- One half of a telescopic spring strut in switchgear drives. It guides a compression spring and passes its force to a pin. The same piece is to serve two drives.
- Datum: the pin's axis. The pin is 10 mm thick, with 8.6 mm between its shoulders.
- The mating rod is 9.9 mm thick and ends 100 mm from its own pin. Its first 30 mm are 15 mm thick.
- Distance between the two pins: 152.8 mm, shortening to 129.6 mm, in one drive; 164.8 to 144.2 mm in the other.
- Springs: 25 mm outside and at least 16 mm inside. Each end stands 22 mm from its pin.
- Greatest force: 1,260 N, at the shortest length.
- A crossing shaft leaves 13.9 mm beside the strut's axis.
- Indoors, lightly greased, 1,600 a year.

Two drives with different strokes can share this tube if its bore is long enough for the longer strut and deep enough for the shorter one.

- **Length.** The shank ends 90 mm from the pin. At 164.8 mm between pins the rod is still 25 mm inside, two and a half times its thickness, so the strut can't buckle at the joint.
- **Bore.** It is 10 mm wide and reaches to 22 mm from the pin. At 129.6 mm the rod's end stays 7.6 mm off the floor.
- **Shank and seat.** A 15 mm shank fits inside the 16 mm spring and leaves a 2.5 mm wall. The 25 mm collar supports the spring's full ring.
- **Eye.** It is 8 mm thick with a 10.1 mm hole. The pin presses with 1,260 / (8 × 10) = 16 MPa, which allows plain steel without a bush.

Nearly every surface is round, so it is turned from free-cutting bar and the bore is reamed. Only the eye is milled. Zinc protects it.

The part in CadQuery (millimetres):

```python
"""Spring tube."""

import cadquery as cq

FLOAT = 0.2
PIN_EYE = 10.1
EYE_T = 8
STRUT_SEAT = 22
STRUT_HEAD = (18, 25, EYE_T)
STRUT_TUBE = (15, 90)
STRUT_BORE = (10, 68)

eye, seat, thick = STRUT_HEAD
tube, end = STRUT_TUBE
bore, depth = STRUT_BORE
under_seat = STRUT_SEAT - 3
edge = 0.5

# A spring seat and a shank along z
shank = (
    cq.Workplane("XY", origin=(0, 0, under_seat))
    .circle(seat / 2)
    .extrude(STRUT_SEAT - under_seat)
    .faces(">Z")
    .workplane()
    .circle(tube / 2)
    .extrude(end - STRUT_SEAT)
    .faces(">Z")
    .chamfer(edge)
    .faces(">Z")
    .workplane()
    .hole(bore, depth)
)

# The head: a round bar with two flats, rounded about the pin
round_end = eye / 2 + FLOAT
head = (
    cq.Workplane("XZ")
    .moveTo(-round_end, 0)
    .threePointArc((0, -round_end), (round_end, 0))
    .lineTo(round_end, under_seat)
    .lineTo(-round_end, under_seat)
    .close()
    .extrude(thick / 2, both=True)
    .intersect(
        cq.Workplane("XY", origin=(0, 0, -eye / 2))
        .circle(eye / 2)
        .extrude(under_seat + eye / 2)
    )
)

pin = cq.Workplane("XZ").circle(PIN_EYE / 2).extrude(thick, both=True)

result = shank.union(head).cut(pin)
```
